- Seats the lower headset race on a cargo tricycle's steering column.
- Datum: upper face of the drive arm, a flat steel plate, 56 mm across where it surrounds the column. This piece stands on it and is fixed to it.
- Column: steel tube, 25.4 mm diameter, passing through.
- Race: bore 27.0 mm, 9 mm high, of which the top 4 mm stand inside the headset's cup, with a flat base 34 mm across. It is pressed on from above and must run true with the column.
- Load: up to 500 N downward from the race when the rider pulls up on the handlebar, and the force of pressing on the race. Leaning on the handlebar loads the upper bearing instead.
- Spray from the road.
- One per tricycle, 300 a year.

The race must run true with the column, so I turn this ring from thick S355 tube and cut its bore and race seat in one chucking. It is then welded to the arm and zinc plated with the steerer.

The bore is 25.6 mm, a slide fit on the 25.4 mm column. The seat is 27.08 mm, which grips the race by 0.08 mm, and its top edge is tapered over 0.6 mm to start the race squarely. Only 0.74 mm of wall is left at the seat, and the column, 0.1 mm inside it, doesn't back it up: the race squeezes the wall by 0.04 mm a side at most. The wall yields a little, at a grip of 355 x 0.74 / 13.54 = 19 MPa. Over the 4.4 mm of full seat, with a friction of 0.1, that still holds the race with about 700 N, and the bearing's load only presses it down on the ring.

Below the seat the ring is 36 mm across and 6 mm high. That carries the race's whole 34 mm base, so 500 N gives under 2 MPa. It also leaves 10 mm of the arm's face all round for the weld.

The part in CadQuery (millimetres):

```python
"""Crown."""

import cadquery as cq

RACE_D = 27
RACE_H = 5
CROWN_D = 36
CROWN_H = 6
CROWN_BORE = 25.6


def crown_profile():
    seat, top = RACE_D / 2 + 0.04, CROWN_H + RACE_H
    return [(seat - 0.2, top), (seat, top - 0.6), (seat, CROWN_H), (CROWN_D / 2, CROWN_H), (CROWN_D / 2, 0)]


result = (
    cq.Workplane("XZ")
    .polyline([(CROWN_BORE / 2, 0), (CROWN_BORE / 2, CROWN_H + RACE_H), *crown_profile()])
    .close()
    .revolve(360, (0, 0, 0), (0, 1, 0))
)
```
